Job: join a bought model-car wheel to a gearmotor shaft, so that the wheel runs true and comes off with one screw.

All distances are from the motor's face, outward. The shaft is 4 mm, ends at 12.5 mm, and has a flat from 3.5 mm on that leaves 3.5 mm of thickness. A fixed plate covers the first 4 mm. On it stand two screw heads, 5.6 mm across and 2.4 mm high, centred 8.5 mm above and below the axis. The wheel has a 12 mm hexagon socket, 5 mm deep, whose floor must sit at 32 mm. An M4 x 12 screw holds the wheel on, through 3 mm of web and washer.

The drive is 0.2 N m either way. The wheel carries 6.7 N, and in a turn 5.9 N sideways at 54.5 mm radius. Indoor use, 800 a year.

The wheel wants a 12 mm hexagon, so I start from 12 mm hexagon bar in 6061-T6 and only turn the ends and bore. The flats stay as drawn. Black anodising finishes it, with the reamed bore plugged.

The hub is 27 mm long: from the wheel's socket floor back to 1 mm off the fixed plate. There the bare hexagon would strike the two screw heads, which come within 5.7 mm of the axis. The first 3 mm is therefore turned to a 10 mm neck, and the hexagon starts 1.6 mm beyond the heads.

The 4 mm bore is reamed 9.5 mm deep and holds 7.5 mm of shaft. Two M3 set screws, 120° apart, enter through flats. One presses on the shaft's flat and takes the torque, the other on its round. The wall there is 4 mm, so 4 mm screws do not stand out. The outer end is tapped M4, 11 mm deep, for the 9 mm of screw that reaches it.

CAD program (FreeCAD, mm):

```python
"""Hub. z points outward, away from the motor; z = 0 is the hub's outer end, on the wheel's socket floor, 32 mm from the motor's face."""

import math
import FreeCAD as App
import Part
from FreeCAD import Vector

DECK_T = 4
TRACK = 236
PLATE_X = 86
SHAFT_D = 4
HUB_GAP, HUB_AF, HUB_NECK_D, HUB_NECK_L = 1, 12, 10, 3  # running gap to the motor plate; 12 mm model-car hexagon
HUB_L = TRACK // 2 - PLATE_X - DECK_T - HUB_GAP
HUB_REAM, HUB_PILOT_D, HUB_PILOT, HUB_CORE_D, HUB_THREAD = 9.5, 3.8, 11, 3.3, 11
HUB_CHAMFER = 1
HUB_MOUTH = 0.3
SET_SCREW_AT = 5.5
SET_SCREWS = (0, 120)  # turn: one on the shaft's flat, one on its round


def set_screw_place(turn):
    """On a set screw's axis, z pointing out of the hub."""
    return (App.Placement(Vector(0, 0, 0), App.Rotation(Vector(0, 0, 1), turn))
            * App.Placement(Vector(0, 0, SET_SCREW_AT - HUB_L), App.Rotation(Vector(1, 0, 0), -90)))


r, neck, corner = SHAFT_D / 2, HUB_NECK_D / 2, HUB_AF / math.sqrt(3)
point = (HUB_PILOT_D - HUB_CORE_D) / 2 / math.tan(math.radians(59))

hexagon = [Vector(corner * math.cos(math.radians(60 * i)), corner * math.sin(math.radians(60 * i)), -HUB_L) for i in range(6)]
hub = Part.Face(Part.makePolygon(hexagon + hexagon[:1])).extrude(Vector(0, 0, HUB_L))

profile = [Vector(x, 0, z) for x, z in (
    (r + HUB_MOUTH, 0), (r, -HUB_MOUTH), (r, -HUB_THREAD), (HUB_CORE_D / 2, -HUB_THREAD),
    (HUB_CORE_D / 2, HUB_PILOT + point - HUB_L), (HUB_PILOT_D / 2, HUB_PILOT - HUB_L), (HUB_PILOT_D / 2, HUB_REAM - HUB_L),
    (r, HUB_REAM - HUB_L), (r, HUB_MOUTH - HUB_L), (r + HUB_MOUTH, -HUB_L), (neck - HUB_MOUTH, -HUB_L), (neck, HUB_MOUTH - HUB_L),
    (neck, HUB_NECK_L - HUB_L), (corner + 1, HUB_NECK_L - HUB_L), (corner + 1, -HUB_CHAMFER - 1), (corner - HUB_CHAMFER, 0))]
turned = Part.Face(Part.makePolygon(profile + profile[:1])).revolve(Vector(0, 0, 0), Vector(0, 0, 1), 360)
hub = hub.common(turned)

for turn in SET_SCREWS:
    screw = Part.makeCylinder(1.5, HUB_AF)  # M3 for the set screws
    screw.Placement = set_screw_place(turn)
    hub = hub.cut(screw)

result = hub
Part.show(result)
```
